- Last wheel of a ride-on car's gearbox, which also drives the road wheel.
- Datum: its own axis, z = 0 at the case seam, road wheel toward +z; mm.
- Runs on a fixed PP tube, 15.33 across at z 14.6 and 15.0 at z 30.5. A shoulder of radius 11 faces it at z 14.4.
- Driven by an 8-tooth pinion: module 2, 25 degrees, shift +0.4, teeth 3.89 thick at the pitch circle, centres 39, z 13.8 to 27.0. Ratio 3.875, backlash 0.3.
- Another wheel lies below, its top at z 13.8.
- Case: thrust skirt at z 30.2, radius 32.6 to 34; opening 65 across, up to z 37.
- Road wheel's hub fits a 63 mm six-lobed coupling, scallops of radius 9.5 and 4.2 deep, with at least 6 engaged beyond z 37.
- 7 N m stalled, 1.33 N m running, 158 rpm free, 100 N axial either way.
- Greased, damp. 200,000 a year.

Wheel and coupling are one acetal moulding, so no joint has to carry the 7 N m. Acetal slides well on the PP tube and keeps its size in damp air.

The centres and ratio give 31 teeth. Stall puts 7/0.031 = 226 N on them. The face is 13.2 mm, of which 12.4 mm meets the pinion.

The mould parts under the flange. Teeth, hub and bore come from one half and run true to each other. The bore follows the tube's taper with 0.25 mm of play.

Behind, nine ribs and a 3 mm rim replace solid plastic. The hub's end, out to radius 11, runs on the shoulder. The 2.2 mm flange, of radius 34, closes the wheel, runs under the skirt and forms the cup's floor.

The cup is 14 mm deep and ends at z 44, so 7 mm stands clear. Its wall is 1.8 mm at the rim. Three gates sit in dimples on the ribs, off the thrust face.

The part in build123d (millimetres):

```python
"""Output gear."""

import functools
import math
from collections import namedtuple
from build123d import *

ON_BASE = (Align.CENTER, Align.CENTER, Align.MIN)
ON_TOP = (Align.CENTER, Align.CENTER, Align.MAX)


def polar(radius, angle, centre=(0, 0)):
    return centre[0] + radius * math.cos(math.radians(angle)), centre[1] + radius * math.sin(math.radians(angle))


def lean(height, angle):
    return height * math.tan(math.radians(angle))


WALL = 2.2
RIB = 1.3
DRAFT = 1
FINE_DRAFT = 0.6  # bores, tubes and teeth
POCKET_DRAFT = 1.5
ROOT_R = 0.55  # in inside corners
LEAD_IN = 0.4
POCKET_CORNER = 0.9
Stage = namedtuple("Stage", "module pinion wheel pressure shift addendum dedendum backlash gain draft")
OUTPUT_STAGE = Stage(module=2, pinion=8, wheel=31, pressure=25, shift=0.4, addendum=0.9, dedendum=1.2, backlash=0.3, gain=0.15, draft=FINE_DRAFT)
WHEEL_ADDENDUM = 1  # modules
FIRST_Z = 1
LAYER_GAP = 0.8
FIRST_FACE, SECOND_FACE, OUTPUT_FACE = 5, 7, 13.2
SECOND_Z = FIRST_Z + FIRST_FACE + LAYER_GAP
OUTPUT_Z = SECOND_Z + SECOND_FACE + LAYER_GAP
FLANGE_Z = OUTPUT_Z + OUTPUT_FACE
GEAR_RIBS = 6
GATES, GATE_D, GATE_POST_D, DIMPLE_D, DIMPLE_H = 3, 1.5, 4, 3, 0.6  # on the back of each wheel
TUBE_R, TUBE_Z = 7.5, 30.5
TUBE_PLAY = 0.25
THRUST_R = 11  # of the output gear's hub, and of the shoulder on the tube that it runs on
OUTPUT_RIM, OUTPUT_RIBS, OUTPUT_GATE_R = 3, 9, 15
FLANGE_R = 34
FLOOR_Z = FLANGE_Z + WALL
CUP_R, CUP_Z, CUP_WALL, CUP_CORNER = 31.5, 44, 1.8, 3
LOBES, SCALLOP_R, SCALLOP_DEPTH = 6, 9.5, 4.2
CUP_TURN = 15
EJECTOR_D, EJECTOR_R, EJECTOR_DEPTH = 6, 24, 0.15


def section(*corners):
    """Half a section through Z, from (radius, z) corners, to be revolved."""
    with BuildSketch(Plane.XZ) as half:
        Polygon(*corners, align=None)
    return half.sketch


def tube_radius(z):
    """The outside of the axle tube, on which the output gear runs."""
    return TUBE_R + lean(TUBE_Z - z, FINE_DRAFT)


def tip_and_root(stage, pinion):
    module, count = stage.module, stage.pinion if pinion else stage.wheel
    shift, addendum = (stage.shift, stage.addendum) if pinion else (-stage.shift, WHEEL_ADDENDUM)
    return module * (count / 2 + shift + addendum), module * (count / 2 + shift - stage.dedendum)


def tooth_outline(stage, pinion, facing, z=0.0, inset=0.0):
    """Involute teeth with full round roots. A pinion turns a tooth, a wheel a gap, toward the angle facing."""
    module, count, backlash = stage.module, stage.pinion if pinion else stage.wheel, stage.backlash
    pressure, step = math.radians(stage.pressure), 360 / count
    pitch_r = module * count / 2
    base_r = pitch_r * math.cos(pressure)
    tip_r, root_r = (radius - inset for radius in tip_and_root(stage, pinion))
    thickness = (module * math.pi - backlash) / 2 + (1 if pinion else -1) * (2 * stage.shift * module * math.tan(pressure) + stage.gain)

    def roll(radius):
        return math.acos(min(base_r / radius, 1))

    def half_angle(radius):
        return math.degrees(thickness / (2 * pitch_r) - inset / base_r + math.tan(pressure) - pressure - math.tan(roll(radius)) + roll(radius))

    def root_under(radius):
        """The bottom of the round that leaves both flanks of a gap at that radius, tangent to them."""
        gap = math.radians(step / 2 - half_angle(radius))
        return radius * (math.cos(gap) - math.sin(gap) * math.tan(math.pi / 4 - (gap + roll(radius)) / 2))

    foot_r = min((root_r + module * k / 200 for k in range(200)), key=lambda radius: abs(root_under(radius) - root_r))
    radii = [foot_r + (tip_r - foot_r) * (k / 4) ** 1.5 for k in range(5)]
    with BuildLine() as tooth:
        rising = Spline(*(polar(radius, -half_angle(radius)) for radius in radii))
        falling = Spline(*(polar(radius, half_angle(radius)) for radius in reversed(radii)))
        ThreePointArc(rising @ 1, polar(tip_r, 0), falling @ 0)
        ThreePointArc(falling @ 1, polar(root_r, step / 2), polar(foot_r, step - half_angle(foot_r)))
    first = facing if pinion else facing + step / 2
    with BuildSketch(Plane.XY.offset(z)) as outline:
        make_face([edge.rotate(Axis.Z, first + k * step) for k in range(count) for edge in tooth.edges()])
    return outline.sketch


def toothed_disc(stage, pinion, facing, bottom, top):
    """Pinions narrow upward and wheels downward, so that drafted flanks meet along their whole width."""
    inset = lean((top - bottom) / 2, stage.draft) * (1 if pinion else -1)
    with BuildPart() as disc:
        if inset:
            loft([tooth_outline(stage, pinion, facing, bottom, -inset), tooth_outline(stage, pinion, facing, top, inset)], ruled=True)
        else:
            extrude(tooth_outline(stage, pinion, facing, bottom), amount=top - bottom, dir=(0, 0, 1))
    return disc.part


def sector(inner, outer, z, inset, ribs):
    """The room between two neighbouring ribs of a wheel."""
    with BuildSketch(Plane.XY.offset(z)) as room:
        Circle(outer - inset)
        Circle(inner + inset, mode=Mode.SUBTRACT)
        for angle, side in ((0, -1), (360 / ribs, 1)):
            with Locations(Rot(0, 0, angle) * Pos(0, side * (outer - RIB / 2 - inset))):
                Rectangle(4 * outer, 2 * outer, mode=Mode.SUBTRACT)
        fillet(room.vertices(), POCKET_CORNER - inset)
    return room.sketch


def pockets(inner, outer, z, depth, ribs=GEAR_RIBS, draft=POCKET_DRAFT):
    """The ring of pockets between a wheel's ribs, open at z."""
    with BuildPart() as pocket:
        loft([sector(inner, outer, z, 0, ribs), sector(inner, outer, z + depth, lean(depth, draft), ribs)], ruled=True)
        fillet(pocket.edges().group_by(Axis.Z)[-1], ROOT_R)
    with BuildPart() as ring:
        with PolarLocations(0, ribs):
            add(pocket.part)
    return ring.part


def gate_posts(radius, height):
    """Posts on the ribs, clear of every running face, and a dimple in each that hides the gate's pip even at its longest"""
    with BuildPart() as posts:
        with PolarLocations(radius, GATES):
            Cone(GATE_POST_D / 2, GATE_POST_D / 2 + lean(height, FINE_DRAFT), height, align=ON_BASE)
    with BuildPart() as dimples:
        with PolarLocations(radius, GATES):
            Cone(DIMPLE_D / 2, DIMPLE_D / 2 - DIMPLE_H / 3, DIMPLE_H, align=ON_BASE)
            Cylinder(GATE_D / 2, DIMPLE_H, align=ON_BASE, mode=Mode.SUBTRACT)
    return posts.part, dimples.part


def cup_outline(inset, z):
    """The wheel coupling: a circle with six scallops for the ribs of the wheel's hub."""
    with BuildSketch(Plane.XY.offset(z)) as outline:
        Circle(CUP_R - inset)
        with PolarLocations(CUP_R - SCALLOP_DEPTH + SCALLOP_R, LOBES):
            Circle(SCALLOP_R + inset, mode=Mode.SUBTRACT)
        fillet(outline.vertices(), CUP_CORNER - inset)
    return outline.sketch


@functools.cache
def make_output_gear():
    spread = lean(CUP_Z - FLOOR_Z, DRAFT)
    with BuildPart() as gear:
        # Wheel, ribbed from behind
        add(toothed_disc(OUTPUT_STAGE, False, 270 - CUP_TURN, OUTPUT_Z, FLANGE_Z))
        # The flange is the cup's floor; its rim runs under the shell's skirt
        with Locations((0, 0, FLANGE_Z)):
            Cone(FLANGE_R, FLANGE_R - lean(WALL, DRAFT), WALL, align=ON_BASE)
        # The pockets leave a hub, whose end runs on the tube's shoulder
        add(pockets(THRUST_R, tip_and_root(OUTPUT_STAGE, False)[1] - OUTPUT_RIM, OUTPUT_Z, OUTPUT_FACE, OUTPUT_RIBS, FINE_DRAFT), mode=Mode.SUBTRACT)
        posts, dimples = gate_posts(OUTPUT_GATE_R, OUTPUT_FACE)
        with Locations((0, 0, OUTPUT_Z)):
            add(posts)
            add(dimples, mode=Mode.SUBTRACT)
        with BuildPart() as cup:
            loft([cup_outline(-spread, FLOOR_Z), cup_outline(0, CUP_Z)], ruled=True)
            loft([cup_outline(CUP_WALL + spread, FLOOR_Z), cup_outline(CUP_WALL, CUP_Z)], ruled=True, mode=Mode.SUBTRACT)
            fillet(cup.edges().group_by(Axis.Z)[-1], LEAD_IN)
        fillet(gear.edges(Select.LAST).group_by(Axis.Z)[0], ROOT_R)
        with Locations((0, 0, FLOOR_Z)):
            with PolarLocations(EJECTOR_R, LOBES, start_angle=180 / LOBES):
                Cylinder(EJECTOR_D / 2, EJECTOR_DEPTH, align=ON_TOP, mode=Mode.SUBTRACT)
        # The bore follows the tube's taper
        low, high = (tube_radius(z) + TUBE_PLAY / 2 for z in (OUTPUT_Z + LEAD_IN, FLOOR_Z))
        revolve(section((0, OUTPUT_Z), (low + LEAD_IN, OUTPUT_Z), (low, OUTPUT_Z + LEAD_IN), (high, FLOOR_Z), (0, FLOOR_Z)), Axis.Z, mode=Mode.SUBTRACT)
    return gear.part


result = make_output_gear()
```
